Please design the lower shell of a child's remote control. Zero is the middle of the joint with the upper shell, with z up. The upper shell's outline there is 110 × 72 mm, and its four screw bosses end on z = 0 at (±38, -26) and (±44.8, 6). Its rim has a rebate 1.35 mm deep, which begins 1.2 mm in from the outline. Two shoulder keys come out just above the joint at (±35.6, 32.7), turned 27° to follow the outline, through windows 18.2 mm wide; keep those clear.

The circuit board lies on z = 2.4, with screws at (±36, -6) and (±38, 19.5). Three AA cells, 14.5 × 50.5 mm, lie side by side along x and centred on y = 5.6, below the board. Their bought contact plates face each other 54 mm apart. Two of the plates have solder tags that rise to the board at (27.2, 20.4) and (-27.2, -9.2).

A 1.5 mm door closes the cells from below. It hooks in at x = -35 and has a captive M2 screw at (33.4, 5.6). The door's boss round that screw is 6.8 mm across and ends at z = -15.6, and the 4 mm clip that keeps the screw in lies on top of it. Give that screw a standard steel nut, 4 mm across flats, which must never come loose inside. Screws for shell and board are 2.2 mm. It will be dropped. We make 100,000 a year.

The cells set the depth. With the board at z = 2.4, the cell well's roof lies at -2.2 and the shell's floor at -18.5. The well is about 56 × 45 mm, and ribs at its ends give each contact plate a pocket of its own.

The shell is moulded in ABS with a 1.8 mm floor and walls of about 2 mm. Inside corners at the well and the bosses have a 0.75 mm radius, because a dropped shell cracks from sharp ones. The ledge round the door has it at its foot too. Round the nut's boss the ledge is 0.5 mm wider, because it would otherwise stand out by only 0.3 mm there, and the radius at the boss's foot takes 0.6 mm. Where the ledge runs out into the shell's side walls its corners stay sharp, but they are less than 1 mm high. The four bosses for the shell's screws miss the radius where they run into the sloping side walls, up to about 2.5 mm above the floor: those corners are drawn sharp. Give them the same radius before the mould is made. A raised lip round the rim fits into the upper shell. Four bosses take the shell's screws from below and four carry the board. Two slim posts on the well's roof support the board's middle.

The door's tab passes through a window at one end. At the other, the nut sits in a hexagon pocket 3.94 mm across flats, a light press for a full-size nut. ISO 4032 lets a nut be as small as 3.82 mm, and such a one lies loose until the rim is formed. The door's screw would push it up and out, so the boss's rim is formed over it with a hot punch. That leaves a 3 mm hole, which the nut can't pass. The program draws the boss as moulded, with the hexagon open to its top, because a shell moulded with the rim already formed couldn't take the nut. The boss stands 1 mm above the nut, and the punch presses it down by 0.2 mm, which gives the 5 mm³ of plastic that the rim needs.

The nut's boss runs straight into the well's wall. A round one would stand only 0.2 mm from it over a height of 3.6 mm, and mould steel that thin breaks. It tapers from 9.6 mm across at the ledge, where it has to cover the door's boss, to 7.2 mm at its top, so that it has no step to crack from. Beside the well it is about 4 mm thick, so it cools last and may sink a little, but out of sight. Its top meets the well's wall in a sharp corner, because the punch comes down there.

CAD program (CadQuery, mm):

```python
"""Remote bottom."""

import math
import cadquery as cq

DRAFT = 1.0
RIB_DRAFT = 0.6
SHUT_DRAFT = 3.0  # edges along which cavity and core shut on each other lean that much
SIDES = (-1, 1)
PAD_WALL, REBATE = 1.8, 1.35
PAD_RADIUS = 0.75  # where walls meet
PAD_LINE = [(0, 36), (13, 36), (25, 35.9), (35, 33), (43, 27.7), (49.3, 17.6), (53.4, 3.8), (55, -9), (53.4, -21), (47.7, -30.4), (39.7, -35), (32.6, -36), (26, -34), (20.5, -29), (15, -25.7), (7.7, -24.8), (0, -24.6)]
PAD_BOTTOM = [(0, 0), (-7, 0.4), (-13, 1.5), (-17, 3.4), (-18.5, 5.4)]  # height, inset
TRIGGER_AT = (35.6, 32.7)
TRIGGER_TURN = -27
TRIGGER_LENGTH = 17
TRIGGER_HEIGHT = 6.4
PAD_PILOT_D = 1.75
PAD_CLEAR_D = 2.4
PAD_BOSS_D = 4.4
SHELL_SCREWS = [(s * x, y) for s in SIDES for x, y in ((38, -26), (44.8, 6))]
PAD_BOARD_SCREWS = [(s * x, y) for s in SIDES for x, y in ((36, -6), (38, 19.5))]
PAD_BOARD_Z = 2.4
AA_PITCH = 14.8
WELL_SIZE, WELL_Y, WELL_TOP, DOOR_THICK, DOOR_SCREW_X = (56, 44.8), 5.6, -2.2, 1.5, 33.4
DOOR_EAR, DOOR_TAB, DOOR_TAB_WIDTH = -35, (-36.6, -33), 7  # the door's tab hooks in over the shell's floor at the end away from its screw
DOOR_HEAD = (4, 1.6)
CIRCLIP_D, CIRCLIP_THICK, NUT_FLATS, NUT_HEIGHT = 4, 0.4, 4, 1.6  # DIN 6799 and ISO 4032
NUT_BOSS_D, NUT_BOSS_DRAFT, NUT_RIM = 7.2, 13, 1  # the boss's rim, drawn open as moulded, is hot-staked over the nut, which the door's screw would push out
CONTACT_SEAT = 1
CONTACT_GAP = 1.8
CONTACT_POCKET = 13


def tan(degrees):
    return math.tan(math.radians(degrees))


def both_sides(half):
    """A closed outline from its half at +x."""
    return [*half, *((-x, y) for x, y in reversed(half) if x)]


def oblong(x0, x1, y0, y1, corner=0):
    """A rectangle between its sides, rounded if asked."""
    sketch = cq.Sketch().push([((x0 + x1) / 2, (y0 + y1) / 2)]).rect(abs(x1 - x0), abs(y1 - y0)).reset()
    return sketch.vertices().fillet(corner).reset() if corner else sketch


def stadium(x, y, length, width):
    return cq.Sketch().push([(x, y)]).slot(length - width, width).reset()


def drawn(sketch, root, tip, draft):
    """The sketch at height root, extruded up or down to tip and narrowing by the draft."""
    body = cq.Workplane("XY").placeSketch(sketch).extrude(abs(tip - root), taper=draft)
    return (body if tip > root else body.mirror("XY")).translate((0, 0, root))


def block(x0, x1, y0, y1, z0, z1):
    return cq.Workplane("XY", origin=(x0, y0, z0)).box(x1 - x0, y1 - y0, z1 - z0, centered=False)


def post(x, y, root, tip, d, draft=RIB_DRAFT):
    """A round post or core pin, d across at its tip."""
    height, base, way = abs(tip - root), cq.Vector(x, y, root), cq.Vector(0, 0, math.copysign(1, tip - root))
    if draft:
        return cq.Workplane(obj=cq.Solid.makeCone(d / 2 + height * tan(draft), d / 2, height, base, way))
    return cq.Workplane(obj=cq.Solid.makeCylinder(d / 2, height, base, way))


def shifted(line, by):
    """The points of a smooth open line, moved to its left."""
    out = []
    for k, (u, v) in enumerate(line):
        (u0, v0), (u1, v1) = line[max(k - 1, 0)], line[min(k + 1, len(line) - 1)]
        run = math.hypot(u1 - u0, v1 - v0)
        out.append((u - by * (v1 - v0) / run, v + by * (u1 - u0) / run))
    return out


PAD_FLOOR = PAD_BOTTOM[-1][0]
DOOR_LEDGE, DOOR_SEAT = PAD_FLOOR + DOOR_THICK, PAD_FLOOR + DOOR_HEAD[1] + 0.1
DOOR_BOSS = DOOR_SEAT + 1.2
NUT_Z = DOOR_BOSS + 2.5
NUT_BOSS_TOP = NUT_Z + NUT_HEIGHT + NUT_RIM
CONTACT_X = WELL_SIZE[0] / 2 - CONTACT_SEAT
TERMINALS = [(CONTACT_X + 0.2, WELL_Y + AA_PITCH), (-CONTACT_X - 0.2, WELL_Y - AA_PITCH)]  # minus, plus


def pad_outline(by, z=0.0):
    ring = both_sides(PAD_LINE)
    points = shifted([ring[-1], *ring, ring[0]], -by)[1:-1]
    steps = [math.dist(a, b) for a, b in zip(ring, [*ring[1:], ring[0]])]
    spline = cq.Edge.makeSpline([cq.Vector(x, y, z) for x, y in points], periodic=True, parameters=[sum(steps[:k]) for k in range(len(ring) + 1)])
    return cq.Wire.assembleEdges([spline])


def pad_form(wall=0.0):
    """The remote's lower half, or the room in it."""
    squeeze = 1 - wall / abs(PAD_FLOOR)
    return cq.Workplane(obj=cq.Solid.makeLoft([pad_outline(by + wall * (1.3 - 0.6 * z / PAD_FLOOR), z * squeeze) for z, by in PAD_BOTTOM]))


def trigger_windows():
    window = drawn(oblong(-TRIGGER_LENGTH / 2 - 0.6, TRIGGER_LENGTH / 2 + 0.6, -5, 3), 0, TRIGGER_HEIGHT + 0.5, SHUT_DRAFT)
    return [window.rotate((0, 0, 0), (0, 0, 1), s * TRIGGER_TURN).translate((s * TRIGGER_AT[0], TRIGGER_AT[1], 0)) for s in SIDES]


def long_pilot(x, y, top, depth):
    """A pilot hole for a tapping screw, with its lead-in. The boss is cored on beyond the screw's reach."""
    return (
        post(x, y, top, top - 5, PAD_PILOT_D, 0)
        .union(post(x, y, top, top - 0.25, PAD_PILOT_D, 35))
        .union(post(x, y, top, top - depth, PAD_PILOT_D - 0.45, DRAFT))
    )


def well(wall=0.0):
    """The room for the cells, or with a wall its outside."""
    length, width = WELL_SIZE
    outline = oblong(-length / 2 - 0.15 - wall, length / 2 + 0.15 + wall, WELL_Y - width / 2 - 0.15 - wall, WELL_Y + width / 2 + 0.15 + wall, PAD_RADIUS + 0.2 + wall)
    form = drawn(outline, PAD_FLOOR + 0.5 * bool(wall), WELL_TOP + wall, RIB_DRAFT)
    return form.faces(">Z").edges().fillet(PAD_RADIUS + wall / 2)


def door(play):
    """The room for the door."""
    length, width = WELL_SIZE[0] / 2 + 1.1 + play, WELL_SIZE[1] / 2 + 1.1 + play
    tab = DOOR_TAB_WIDTH / 2 + 1.5 + play
    plate = drawn(oblong(-length, length, WELL_Y - width, WELL_Y + width, 1.5), PAD_FLOOR, DOOR_LEDGE, 0)
    screw_ear = drawn(stadium(DOOR_SCREW_X / 2, WELL_Y, DOOR_SCREW_X + 7.4 + 2 * play, 7.4 + 2 * play), PAD_FLOOR, DOOR_LEDGE, 0)
    tab_ear = drawn(oblong(DOOR_EAR - play, 0, WELL_Y - tab, WELL_Y + tab, 1), PAD_FLOOR, DOOR_LEDGE, 0)
    return plate.union(screw_ear).union(tab_ear)


def contact_pockets():
    """Ribs in front of the contacts' edges, and webs that keep each contact off its neighbour and the side walls."""
    ribs = []
    for s in SIDES:
        for k in (-1.5, -0.5, 0.5, 1.5):
            y, web = WELL_Y + k * AA_PITCH, CONTACT_GAP / 2 - 0.1
            inward, outward = (2.2, web) if abs(k) > 1 else (2.2, 2.2)
            ribs.append(oblong(s * (CONTACT_X - 1.3), s * (CONTACT_X + 0.03), y - math.copysign(inward, k), y + math.copysign(outward, k)))
            if k != -0.5 * s:  # there a link runs from cell to cell
                ribs.append(oblong(s * (CONTACT_X - 0.5), s * (CONTACT_X + CONTACT_SEAT + 0.5), y - web, y + web))
    return [drawn(rib, WELL_TOP, WELL_TOP - CONTACT_POCKET, RIB_DRAFT) for rib in ribs]


def ledge(top, by=0.0):
    """The ledge that the door lies under; it runs on into the shell's long sides, and is wider round the nut's boss."""
    length, width = WELL_SIZE[0] / 2 + 2.5 + by, WELL_SIZE[1] / 2 + 5 + by
    tab = DOOR_TAB_WIDTH / 2 + 2.9 + by
    root = PAD_FLOOR + 0.5
    plate = drawn(oblong(-length, length, WELL_Y - width, WELL_Y + width, 1.5), root, top, 0)
    screw_ear = drawn(stadium(DOOR_SCREW_X / 2, WELL_Y, DOOR_SCREW_X + 11.2 + 2 * by, 11.2 + 2 * by), root, top, 0)
    tab_ear = drawn(oblong(DOOR_EAR - 1.4 - by, 0, WELL_Y - tab, WELL_Y + tab, 1), root, top, 0)
    return plate.union(screw_ear).union(tab_ear)


def well_on_ledge():
    """The well's outside and the nut's boss, which runs into it, rounded into the ledge, and the ledge into the floor."""
    top, foot = DOOR_LEDGE + 1.2, PAD_FLOOR + PAD_WALL - 0.05
    boss = NUT_BOSS_D + 2 * (NUT_BOSS_TOP - DOOR_LEDGE) * tan(NUT_BOSS_DRAFT)
    form = (
        well(1.5)
        .union(ledge(top))
        .union(ledge(foot, 1))
        .union(drawn(stadium(DOOR_SCREW_X - 4, WELL_Y, boss + 8, boss), DOOR_LEDGE, NUT_BOSS_TOP, NUT_BOSS_DRAFT))
    )
    levels = [f for z in (top, foot) for f in form.faces("|Z").vals() if abs(f.Center().z - z) < 0.01]
    rims = [e for level in levels for wire in level.innerWires() for e in wire.Edges()]
    upright = [e for e in form.edges().vals() if abs(e.tangentAt(0).z) > 0.9 and abs(e.Center().x) < 31 and abs(e.Center().y - WELL_Y) < 10]  # the inside corners of boss and ledge
    return form.newObject([*rims, *upright]).fillet(PAD_RADIUS)


def footed(x, y, top, d):
    """A boss on the lower shell's floor, rounded into it."""
    floor = PAD_FLOOR + PAD_WALL
    root = d / 2 + (top - floor) * tan(RIB_DRAFT)
    section = [(0, top), (d / 2, top), (root, floor), (root + 2 * PAD_RADIUS, floor - 0.02), (root + 2 * PAD_RADIUS, PAD_FLOOR + 1), (0, PAD_FLOOR + 1)]
    boss = cq.Workplane("XZ").polyline(section).close().revolve(360, (0, 0, 0), (0, 1, 0))
    return boss.edges("%CIRCLE").filter(lambda e: abs(e.radius() - root) < 0.01).fillet(PAD_RADIUS).translate((x, y, 0))


def tab_window():
    return block(DOOR_TAB[0] - 0.4, DOOR_TAB[1] + 2.4, WELL_Y - DOOR_TAB_WIDTH / 2 - 0.3, WELL_Y + DOOR_TAB_WIDTH / 2 + 0.3, DOOR_LEDGE - 0.1, DOOR_LEDGE + 2)


at = (DOOR_SCREW_X, WELL_Y)
shell = pad_form().cut(pad_form(PAD_WALL))

lip = cq.Workplane(obj=cq.Solid.extrudeLinear(pad_outline(1.3), [pad_outline(1.3 * PAD_WALL - 0.04)], cq.Vector(0, 0, REBATE - 0.15)))
for window in trigger_windows():
    lip = lip.cut(window)
shell = shell.union(lip)

inside = well_on_ledge()
for x, y in SHELL_SCREWS:
    inside = inside.union(footed(x, y, 0, 7.4))
shell = shell.union(inside.intersect(pad_form(PAD_WALL / 2)))

for x, y in PAD_BOARD_SCREWS:
    shell = shell.union(footed(x, y, PAD_BOARD_Z, PAD_BOSS_D))
for s in SIDES:
    shell = shell.union(post(0, WELL_Y + s * 12, WELL_TOP + 1, PAD_BOARD_Z, 2))

holes = [well(), door(0.2), tab_window(), *(long_pilot(x, y, PAD_BOARD_Z, 12) for x, y in PAD_BOARD_SCREWS)]
holes += [shape for x, y in SHELL_SCREWS for shape in (post(x, y, PAD_FLOOR, -1.5, 4.8), post(x, y, -1.5, 0, PAD_CLEAR_D, 0))]
holes += [post(*at, DOOR_LEDGE, top, d, 0) for top, d in ((DOOR_BOSS, 7.2), (DOOR_BOSS + CIRCLIP_THICK + 0.3, CIRCLIP_D + 0.6), (NUT_Z, PAD_CLEAR_D))]
holes += [cq.Workplane("XY", origin=(*at, NUT_Z)).polygon(6, 2 * (NUT_FLATS - 0.06) / math.sqrt(3)).extrude(NUT_BOSS_TOP + 1 - NUT_Z)]  # open, so that the nut goes in from above
holes += [block(x - 0.6, x + 0.6, y - 1, y + 1, WELL_TOP, WELL_TOP + 1.5) for x, y in TERMINALS]
for hole in holes:
    shell = shell.cut(hole)

for rib in contact_pockets():
    shell = shell.union(rib)

result = shell
```
